- Holds a 770 mm profile rail to the front of a hollow aluminium bridge, from inside a T-slot.
- The slot's mouth is 6 wide through a lip 3 thick. Behind the lip it is 13 wide and 6.6 deep, and open at both ends.
- Thirteen M5 screws come through the rail at 60 pitch, the first 25 from its end. They reach 9 past the face that the rail lies on.
- Cutting pulls the rail off with up to 700 N, shared by two carriages 78 apart.
- The rail is taken off only for repair, and the screws must then go back in easily.
- 400 a year.

The 3 mm aluminium lip is too thin for M5 threads that hold a rail, so the threads go into steel behind it. One bar replaces thirteen loose nuts, which would each have to be lined up.

The bar is 12 x 6 bright flat in S235, zinc plated. It slides in with 0.5 mm each side and 0.6 mm in depth, and bears on 3 mm of lip along each edge. Lip and bar make 9 mm, so the screws end flush with its back.

Six millimetres of thread is 7.5 turns of M5. If two screws share the 700 N, each sees 350 N, far less than its tightening force.

It is sawn to the rail's 770 mm and tapped at the rail's pitch, so one end screw lines up all the others.

The model, in CadQuery:

```python
"""Nut bar."""

import cadquery as cq

RAIL_PITCH = 60
X_RAIL_L = 770
X_RAIL_HOLES = 13
BAR_W = 12
BAR_T = 6

result = (
    cq.Workplane("XZ")
    .rect(X_RAIL_L, BAR_W)
    .extrude(-BAR_T)
    .pushPoints([((k - (X_RAIL_HOLES - 1) / 2) * RAIL_PITCH, 0) for k in range(X_RAIL_HOLES)])
    .circle(5 / 2)
    .cutThruAll()
)
```
